For the camera head on an indoor robot's mast; 500 a year. Depths run forward from the housing's back plane, other sizes from its centre.

- Back cover: 215 × 48 mm plate, corners R4, M4 screws at 196 × 33 mm.
- Depth camera: 100 × 24 × 17 mm, with ears for M3 screws 112 mm apart at its front face. Its lenses stand 5.5 mm ahead of that face, between 34 mm to one side and 45 mm to the other. It goes in from behind; its lead leaves at one end and turns down.
- Face plate: 168 × 38 × 3 mm, corners R8, M3 screws at 150 × 19 mm, to be located by its edge.
- Neck below: two M4 screws, 23 mm apart at depth 16.5 mm, which reach 6 mm in. The lead's plug needs a 13 mm hole at depth 14.5 mm.
- The mast's front face lies at depth 29 mm; the head should not stand ahead of it, but for the face plate's own thickness.
- Load: a 50 N shove.

The camera goes in from behind and looks out in front, so the housing is a tray with an open back. At 500 a year I mill it from aluminium flat bar, back first; that gives firm threads and a true seat for the camera.

The outline follows the back cover, and the depth is 29 mm, flush with the mast. A pocket of 184 × 36 mm, 21 mm deep, holds the camera and leaves room at its ends for the lead to bend. The front wall is 8 mm, or 6 mm behind the face plate's 2 mm recess, so the 5.5 mm lenses end just short of that plate. They look through a 90 × 16 mm window.

The recess is 0.6 mm larger than the plate and locates it. The floor is 6 mm thick, enough thread for the neck's two M4 screws beside the plug's 13 mm hole. The ends stay 15.5 mm thick to take the back cover's M4 threads, 9.5 mm deep.

CAD program (CadQuery, mm):

```python
"""Head housing. Its open back lies at z = 0, and y is up."""

import math
import cadquery as cq

BUTTON_D = 19
OUTLET_D = 16
MAST_Y = 129
NECK_BOLT_X = 11.5
NECK_BOLT_Y = 116.5
HEAD_BORE = 13
HEAD_BORE_Y = 114.5
HEAD_W, HEAD_H, HEAD_D, HEAD_CORNER, HEAD_EDGE = 215, 48, 29, 4, 1.5
HEAD_ROOM, HEAD_ROOM_CORNER, HEAD_WINDOW = (184, 36, 21), 6, (90, 16)
BACK_SCREWS = (196, 33)
BACK_THREAD = 9.5
BACK_DRILL = 13
FACE, FACE_SINK, FACE_CORNER, FACE_SCREWS, FACE_PLAY = (168, 38, 3), 2, 8, (150, 19), 0.6
CAMERA_SCREWS = 112
PITCH = {3: 0.5, 4: 0.7, 5: 0.8, 6: 1, 8: 1.25, OUTLET_D: 1.5, BUTTON_D: 1}


def tan(degrees):
    return math.tan(math.radians(degrees))


def corners(size, at=(0, 0)):
    return [(at[0] + i * size[0] / 2, at[1] + j * size[1] / 2) for i in (-1, 1) for j in (-1, 1)]


def rounded_block(width, height, depth, corner):
    """A block up from z = 0, with its upright edges rounded."""
    return cq.Workplane("XY").box(width, height, depth, centered=(True, True, False)).edges("|Z").fillet(corner)


def turned(*outline):
    """A half section (radius, z), revolved about z."""
    return cq.Workplane("XZ").polyline(outline).close().revolve(360, (0, 0, 0), (0, 1, 0))


def blind_thread(thread, length, drilled):
    """A tapped hole down from z = 0, and the core hole beyond it with the drill's point."""
    core = (thread - PITCH[thread]) / 2
    return turned((0, 0), (thread / 2, 0), (thread / 2, -length), (core, -length), (core, -drilled), (0, -drilled - core * tan(31)))


HEAD_BOLT_Z, HEAD_BORE_Z = (y - (MAST_Y - HEAD_D) for y in (NECK_BOLT_Y, HEAD_BORE_Y))
CAMERA_FEET = [(side * CAMERA_SCREWS / 2, 0) for side in (-1, 1)]

hole = blind_thread(4, BACK_THREAD, BACK_DRILL).rotate((0, 0, 0), (1, 0, 0), 180)
screws = (
    cq.Workplane("XY")
    .pushPoints(corners(FACE_SCREWS) + CAMERA_FEET)
    .circle(3 / 2)
    .extrude(HEAD_D)
)
neck = (
    cq.Workplane("XZ")
    .moveTo(0, HEAD_BORE_Z)
    .circle(HEAD_BORE / 2)
    .pushPoints([(-NECK_BOLT_X, HEAD_BOLT_Z), (NECK_BOLT_X, HEAD_BOLT_Z)])
    .circle(4 / 2)
    .extrude(HEAD_H)
)

head = (
    rounded_block(HEAD_W, HEAD_H, HEAD_D, HEAD_CORNER)
    .faces(">Z")
    .edges()
    .fillet(HEAD_EDGE)
    .cut(rounded_block(*HEAD_ROOM, HEAD_ROOM_CORNER))
    .cut(
        rounded_block(FACE[0] + FACE_PLAY, FACE[1] + FACE_PLAY, FACE_SINK, FACE_CORNER)
        .translate((0, 0, HEAD_D - FACE_SINK))
    )
    .cut(rounded_block(*HEAD_WINDOW, HEAD_D, HEAD_ROOM_CORNER))
    .cut(screws)
)
for x, y in corners(BACK_SCREWS):
    head = head.cut(hole.translate((x, y, 0)))
head = head.cut(neck)

result = head
```
